- Anchors the upper end of a gas strut inside a curved, hinged door of 2 mm sheet steel.
- All positions are in a front view, from the axis of the door's rounded shoulder: outward and up are positive.
- Door's inside: a quarter circle of 165 mm radius, running on into a level top at +165 and an upright side at +165. A folded flange hangs from the top at -80.
- Strut eye: centre at -30, +85. It turns on a shoulder screw with an 8 mm shoulder and an M6 thread that reaches 11 mm past its seat, the first 2.6 mm of it undercut. The strut's middle runs 6 mm beside the anchor's face.
- Strut: 300 N, its other end at +100, -180 with the door shut.
- Vibration, some engine heat.
- Yearly need: 300.

300 N is little for steel. The real task is to hand it to a 2 mm skin without denting it, so the lug is a gusset that spreads toward the door.

It starts with a 15 mm radius about the screw hole's centre and widens upward until it meets the skin. There it follows the inside exactly: 45 mm of the level top, then about 87 mm of the 165 mm curve. That gives some 130 mm to weld. With the door shut, the strut's line passes 24 mm beyond the seam's inner end, toward the flange, and turns the lug with about 23 N m. This presses the inner end with some 10 N/mm and pulls the outer end with 6 N/mm. That is little for a weld, but the seam must run right out to both ends. The inner edge is upright, 35 mm clear of the door's flange.

Thickness comes from the screw. 10 mm leaves 7.4 mm of full M6 thread past the undercut, more than one diameter. Bending from the strut's offset is 300 N × 11 mm = 3.3 N m, under 10 MPa at the hole.

S235 welds well to the thin door. The outline is laser-cut, the hole tapped M6, and the part powder coated together with the door once it is welded in, with the thread plugged.

The model, in build123d:

```python
"""Door lug. Stands inside the door's shoulder and carries the gas strut; a front view of the left door.

The origin is the machine's middle at ground level, so the shoulder's axis, the brief's datum, lies at (190, 930)."""

import math
from build123d import *

def polar(centre, r, angle):
    return centre[0] + r * math.cos(math.radians(angle)), centre[1] + r * math.sin(math.radians(angle))


SHELF_Z = 562
BODY_Y = 357
ROOF_Z = 1097
SHOULDER_R = 165
PANEL_T = 2
STRUT_TOP = (160, 1015)
STRUT_LUG_T = 10


def edges_through(corners, closed=False):
    """Lines through the corners, with a tangent arc at each corner that has a radius."""
    points, spans = [Vector(*c[:2]) for c in corners], []
    for k, corner in enumerate(corners):
        p = points[k]
        if len(corner) < 3 or not (closed or 0 < k < len(corners) - 1):
            spans.append((p, None, p))
            continue
        a, b = (points[k - 1] - p).normalized(), (points[(k + 1) % len(points)] - p).normalized()
        half, r = math.acos(a.dot(b)) / 2, corner[2]
        spans.append((p + a * r / math.tan(half), p + (a + b).normalized() * (r / math.sin(half) - r), p + b * r / math.tan(half)))
    edges = []
    for k, (start, middle, end) in enumerate(spans):
        if middle is not None:
            edges.append(Edge.make_three_point_arc(start, middle, end))
        if closed or k < len(spans) - 1:
            edges.append(Edge.make_line(end, spans[(k + 1) % len(spans)][0]))
    return edges


def upward(face):
    return face if face.normal_at().Z > 0 else -face


def outline(corners):
    return upward(Face(Wire(edges_through(corners, closed=True))))


def holes(d, places):
    with Locations(*places):
        Circle(d / 2, mode=Mode.SUBTRACT)


SHOULDER_AT = (BODY_Y - SHOULDER_R - PANEL_T, ROOF_Z - SHOULDER_R - PANEL_T)

(y, z), side, top = STRUT_TOP, BODY_Y - PANEL_T, ROOF_Z - PANEL_T
with BuildPart() as lug:
    with BuildSketch():
        add(outline([polar(SHOULDER_AT, 200, 55), (y - 15, top + 30), (y - 15, z - 28, 15)]))
        add(outline([(0, SHELF_Z), (side, SHELF_Z), (side, top, SHOULDER_R), (0, top)]), mode=Mode.INTERSECT)
        holes(6, [STRUT_TOP])
    extrude(amount=STRUT_LUG_T)

result = lug.part
```
